What stops a valve's turning stem from leaking? That is the piece to design.

It lies on the floor of a round box, 17 mm across and 12 mm deep, with a 12.9 mm stem through the middle. Heights are from that floor. A metal sleeve comes down from above and squeezes it. The sleeve must enter the box by at least 4 mm to stay guided, and can follow 2.5 mm further down over the years as the seal wears.

The stem turns about 18 times for each operation, once a week for ten years. The line holds water or oil at up to 20 bar, or steam at 180 °C, and is tested at 30 bar. Drag on the stem should be low, since a hand turns it. We need 20,000 a year.

PTFE stands the steam temperature and all three fluids, and it slides easily on a turning stem. It also flows a little under load, which a sleeve pressing from above can use: the ring spreads until it grips both stem and box.

A single plain ring is enough. It is turned, bored and parted from rod in one set-up, 8 mm high and loose enough to drop in. Squeezed, it is 7 mm high and fills the space between the 12.9 mm stem and the 17 mm box, 0.02 mm tight on each.

At 7 mm it leaves 5 mm of the box for the sleeve, more than the 4 mm asked. Life over ten years and the drag have still to be tested.

The part in FreeCAD (millimetres):

```python
"""Packing. Drawn as the gland has squeezed it, tight on stem and box."""

import FreeCAD as App
import Part
from FreeCAD import Vector

PLAY = 0.1
STEM_BORE = 13
BOX_D = 17
PACKING_H = 7
PACKING_GRIP = 0.04
STEM_D = STEM_BORE - PLAY

outer = Part.makeCylinder((BOX_D + PACKING_GRIP) / 2, PACKING_H)
inner = Part.makeCylinder((STEM_D - PACKING_GRIP) / 2, PACKING_H + 2, Vector(0, 0, -1))

result = outer.cut(inner)
Part.show(result)
```
